Closes the filler of a soft rubber oil reservoir once the air has been drawn out and the oil let in. It is pushed in by hand and comes out only for an oil change.

- Filler: a rubber neck with a 3.6 mm bore, 6.6 mm outside, straight for 8 mm.
- The neck stands inside a grip, with the housing's wall 9 mm from its axis. On the other side the band of the reservoir's ear clamp comes within 4.45 mm of the axis, and stands 3.5 mm higher than the neck's end.
- Mineral oil near atmospheric pressure, 0 to 40 °C; the reservoir flexes at each stroke.
- No tool, and no loose piece that could fall into the oil.
- 2,000 a year.

With hardly any pressure, the rubber itself can do the sealing, so the plug is a plain barbed pin. Brass C360 turns quickly, needs no coating in oil, and is finished on the bar apart from facing the head.

The neck is 4 mm, which stretches the 3.6 mm bore by 0.4 mm all along its 4.15 mm. Behind it a 4.6 mm barb stretches the rubber by 1 mm. Its square back edge resists the pull when the reservoir flexes.

The tip tapers to 3 mm, smaller than the bore, so it starts by hand. The whole shank is 7 mm long and stays within the straight part of the filler.

A head 7 mm across and 2.5 mm thick covers the end of the rubber neck, stops the plug from going through, and gives fingers something to pull. It stays well clear of the housing, and 0.95 mm clear of the clamp's band, whose ear must be turned away from it.

The model, in CadQuery:

```python
"""Oil plug."""

import cadquery as cq

BLADDER_STRETCH = 0.4
FILLER_BORE = 3.6
OIL_PLUG, OIL_PLUG_NECK = [(3, -7), (4.6, -5), (4.6, 0), (7, 0), (7, 2.5)], (FILLER_BORE + BLADDER_STRETCH, -4.15, 4.15)

outline = [(d / 2, z) for d, z in OIL_PLUG]
plug = (
    cq.Workplane("XZ")
    .polyline([(0, outline[0][1])] + outline + [(0, outline[-1][1])])
    .close()
    .revolve(360, (0, 0), (0, 1))
)

root, z, width = OIL_PLUG_NECK
groove = cq.Workplane("XY", origin=(0, 0, z)).circle(15).circle(root / 2).extrude(width)

result = plug.cut(groove)
```
